Guide rods in a floor rail carry a sliding carriage. Each rod needs a short support near each of its ends.

- The rod is 25.4 mm in diameter, with its axis 54 mm above the rail's floor. It has a radial M6 thread in its underside, 465 mm from the rail's middle; the screw comes up through the floor.
- Open ball bushings run over the support. Their opening is about 20 mm wide at 11 mm below the rod's axis and widens downward; their housings reach 14 mm below the axis.
- Along the rail there is room from 408 to 521 mm from the middle, between a rib and a foot's nut.
- A bushing may stop right above and press down with up to 2.3 kN.
- 2,400 a year, indoors.

A constant section does the whole job, so I extrude it in 6061-T6, saw it into 100 mm lengths and drill one hole. At 2,400 a year this needs no milling of the curved seat.

The top is a concave seat of the rod's own 25.4 mm diameter. Below it stands a neck 12 mm wide. It passes the bushing's opening with about 4 mm on each side, and leaves 2.7 mm of wall beside the 6.6 mm screw hole. Under 2.3 kN the neck sees about 2 MPa, so the screw and the opening set its width, not the load.

The foot spreads to 52 mm and is 7 mm thick at its edges, which steadies the rod against side force. One M6 screw from below pulls rod, support and floor together. The length runs from 415 to 515 mm, clear of the rib and the nut.

The part in CadQuery (millimetres):

```python
"""End support. Z counts from the ground, 20 below the rail's floor that the foot stands on; Y counts from the rail's middle, X from the rod's axis."""

import cadquery as cq

SIDES = (-1, 1)
CLEAR = {3: 3.4, 4: 4.5, 5: 5.5, 6: 6.6, 8: 9, 10: 11, 12: 13.5}
BASE_Z = 15
BASE_T = 5
BED = BASE_Z + BASE_T
ROD_D = 25.4
ROD_L = 1070
ROD_Z = 74
SUPPORTS = [(80, 370), (415, 515)]  # ribs and pedal levers pass between them
ROD_SCREWS = [s * (105 + 120 * k) for s in SIDES for k in range(4)]
SUPPORT_HALF = [(26, BED), (26, BED + 7), (9, BED + 9), (6, BED + 16), (6, ROD_Z - 9)]


def support(span):
    """A length of the concave extrusion"""
    body = (
        cq.Workplane("XZ", origin=(0, span[1], 0))
        .polyline(SUPPORT_HALF + [(-x, z) for x, z in SUPPORT_HALF[::-1]])
        .close()
        .extrude(span[1] - span[0])
    )
    rod = cq.Workplane("XZ", origin=(0, ROD_L / 2, ROD_Z)).circle(ROD_D / 2).extrude(ROD_L)
    screws = (
        cq.Workplane("XY", origin=(0, 0, BED))
        .pushPoints([(0, y) for y in ROD_SCREWS if span[0] < y < span[1]])
        .circle(CLEAR[6] / 2)
        .extrude(ROD_Z)
    )
    return body.cut(rod).cut(screws)


result = support(SUPPORTS[1])
```
